- Holds one of the two concealed hinges, 240 apart, of a busbar chamber's door.
- Datum: the hinge axis at the bracket's mid-height; x to the room, y to the end wall.
- The end wall's inner face is at y 11.4, and the rear face of the front rim at x 18.4. Both are 1.6 mm steel.
- A pin of 9.7 runs on the axis. The door's leaf is 40 high and needs 1 of play; its knuckle is 20 across. The leaf turns through 120° and, with the door shut, reaches back to x -27 on the side away from the end wall.
- A clear guard is drawn out forwards past y -22, and a ledge lies at x -32.
- Worst load, with the open door shoved against its stop: 530 N across the axis, 400 from the stay and 130 from the door's weight. The weight itself, about 72 N, rests on the bracket.
- Indoors; 2,000 a year.

A channel holds the pin at both ends. It is laser cut from 3 mm DC01, and both ears are folded up, 41 apart inside for the 40 mm leaf. Each ear takes half the load: 265 / (9.7 x 3) = 9 MPa in the bore.

The web lies flat on the end wall for its weld. It stops 11 behind the axis, because the knuckle reaches y 10 and the web's face is at 8.4: a web that ran on past the axis would hit it. As built, the knuckle clears it by 3.8.

From there only the ears run on. Their noses butt against the rear of the rim, so the door's pull goes into the box's folded corner and not just into a flat 1.6 wall. Beside the bore 4 of metal remains, 2.4 clear of the wall.

The ears reach to y -14, 8 short of the guard's path, and the web ends at x -25, 7 in front of the ledge.

The model, in FreeCAD:

```python
"""Hinge bracket. A channel in the corner between end wall and rim; the pin is the z axis."""

import math

import FreeCAD as App
import Part
from FreeCAD import Vector

SHEET = 1.6
PLATE = 3
DEPTH = 200
LENGTH = 900
RIM_REAR = DEPTH - SHEET
END_INSIDE = LENGTH / 2 - SHEET
HINGE_X = 180
HINGE_Y = 437
PIN_BORE = 10
LEAF_WIDTH = 40
LEAF_PLAY = 1  # between the bracket's ears
BRACKET_FRONT, BRACKET_REAR = 11, 25  # its web, behind the pin and in front of the shroud
BRACKET_EAR, BRACKET_EYE, BRACKET_CORNER = 14, 9, 1.5
BRACKET_HIGH = LEAF_WIDTH + LEAF_PLAY + 2 * PLATE


def rounded(points, radii):
    """Face within a closed line through the points, each corner with its own radius, 0 for a sharp one."""
    corners = []
    for i, (p, radius) in enumerate(zip(points, radii)):
        if not radius:
            corners.append((p, p, p))
            continue
        u = (points[i - 1] - p).normalize()
        v = (points[(i + 1) % len(points)] - p).normalize()
        half = u.getAngle(v) / 2
        reach = radius / math.tan(half)
        middle = p + (u + v).normalize() * (radius / math.sin(half) - radius)
        corners.append((p + u * reach, middle, p + v * reach))
    edges = []
    for radius, a, b in zip(radii, corners, corners[1:] + corners[:1]):
        if radius:
            edges.append(Part.Arc(*a).toShape())
        edges.append(Part.makeLine(a[2], b[0]))
    return Part.Face(Part.Wire(edges))


def folded(points, thickness):
    """Section of a sheet with square bends. One face runs through the points; the metal lies to its left."""
    line = [Vector(x, y, 0) for x, y in points]
    ways = [(b - a).normalize() for a, b in zip(line, line[1:])]
    left = [Vector(), *(Vector(-w.y, w.x, 0) * thickness for w in ways), Vector()]
    other = [p + a + b for p, a, b in zip(line, left, left[1:])]
    near = [0, *(2 * thickness if a.cross(b).z > 0 else thickness for a, b in zip(ways, ways[1:])), 0]
    far = [3 * thickness - radius if radius else 0 for radius in near]
    return rounded(line + other[::-1], near + far[::-1])


def channel(tips, web, half):
    return [(tips, -half), (web, -half), (web, half), (tips, half)]


BRACKET_SECTION = channel(-BRACKET_EAR, END_INSIDE - HINGE_Y, BRACKET_HIGH / 2)


def bracket_nose():
    """What an ear has in front of the web: the pin's eye, and a tip that butts against the rim."""
    tip = RIM_REAR - HINGE_X
    points = [Vector(-BRACKET_FRONT, 0, 0), Vector(-BRACKET_FRONT, -BRACKET_EAR, 0),
              Vector(tip, -BRACKET_EYE, 0), Vector(tip, BRACKET_EYE, 0),
              Vector(-BRACKET_EYE, BRACKET_EYE, 0), Vector(-BRACKET_EYE, 0, 0)]
    nose = rounded(points, [0, 0] + 4 * [BRACKET_CORNER]).extrude(Vector(0, 0, PLATE))
    return nose.cut(Part.makeCylinder(PIN_BORE / 2, PLATE))


top = BRACKET_HIGH / 2
section = folded(BRACKET_SECTION, PLATE)
# The section's x runs along y, and its y along z
section.Placement = App.Placement(Vector(-BRACKET_REAR, 0, 0), App.Rotation(Vector(1, 1, 1), 120))
bracket = section.extrude(Vector(BRACKET_REAR - BRACKET_FRONT, 0, 0))
nose = bracket_nose()
bracket = bracket.multiFuse([nose.translated(Vector(0, 0, z)) for z in (-top, top - PLATE)])

result = bracket.removeSplitter()
Part.show(result)
```
